The roof light of a fairground-style toy car wants a coloured ornament that suggests a ride with two seats, seen through a clear dome. Taking the origin on the flat reflector it stands on (x right, y forward), there are two 2 mm holes through the 1.4 mm plate at (±19.6, 19.6), a faceted hill of 23.6 mm radius about (0, −6), which narrows to 20.6 mm at a height of 4 mm and to 16.2 mm at its top, 6.6 mm up, and two upright mirror boards, 12 mm wide and 12.4 mm high, 21.8 mm from the origin at 52° and 128° from x; the dome's inside is an oval 61.6 mm wide from y −30.7 to 32.9 at the foot, and 57 mm wide with its front at y 28.6 at a height of 13.4 mm. It carries no load beyond the shaking of the car, and 200,000 are needed a year.

Nothing loads this piece, so looks and a simple mould decide. It is a horseshoe of 220° round the front of the hill, in coloured ABS that needs no paint.

The outer radius of 29.2 mm stays inside the dome's foot. The section is an upright wall about 1.3 mm thick with a top that slopes inward to a height of 8.2 mm. It is open below, so it has no thick mass to sink, and a cone-shaped core can reach under the slope.

Two seat backs stand in front of the mirror boards, so each is seen twice. They narrow from 12 mm to 9.6 mm toward the top and end 13.5 mm up, where the dome is already closing in. They start 6.7 mm up, so that they sink into the slope over their whole width. Under their outer corners the slope is only 6.72 mm high, so a start at 6.9 mm would leave an undercut of 0.18 mm that a simple mould can't draw.

Two 1.85 mm pegs enter the plate's holes with 0.15 mm left for cement, and they also set the angle.

The part in CadQuery (millimetres):

```python
"""Trim."""

import math
import cadquery as cq

RIB_DRAFT = 0.6
GLUE_GAP = 0.15
EAR_H = 1.4
TRIM_Y, TRIM_R, BACK_ANGLE, TRIM_PEGS = 26, 29.2, 52, [(19.6, 45.6), (-19.6, 45.6)]


def make_trim():
    """A horseshoe round the front of the hill, with two seat backs."""
    section = [(TRIM_R, 0), (TRIM_R - 0.3, 5), (TRIM_R - 5.5, 8.2), (TRIM_R - 5.5, 6.7), (TRIM_R - 1.5, 4.2), (TRIM_R - 1.3, 0)]
    p = (
        cq.Workplane("XZ")
        .polyline(section)
        .close()
        .revolve(220, (0, 0), (0, 1))
        .rotate((0, 0, 0), (0, 0, 1), -20)
    )
    back = (
        cq.Workplane("XY", origin=(TRIM_R - 4.6, 0, 6.7))
        .rect(1.6, 12)
        .workplane(offset=6.8, origin=(TRIM_R - 4.6, 0, 6.7))
        .moveTo(-0.1, 0)
        .rect(1.1, 9.6)
        .loft()
    )  # starts within the slope, even at its outer corners
    for angle in (BACK_ANGLE, 180 - BACK_ANGLE):
        p = p.union(back.rotate((0, 0, 0), (0, 0, 1), angle))
    feet = [(x, y - TRIM_Y) for x, y in TRIM_PEGS]
    foot = cq.Solid.makeCone(2.3 / 2, 2.3 / 2 + 5 * math.tan(math.radians(RIB_DRAFT)), 5)
    p = p.union(cq.Workplane("XY").pushPoints(feet).eachpoint(lambda loc: foot.moved(loc), True))
    p = p.union(cq.Workplane("XY").pushPoints(feet).circle((2 - GLUE_GAP) / 2).extrude(-(EAR_H + 0.6)))
    return p


result = make_trim()
```
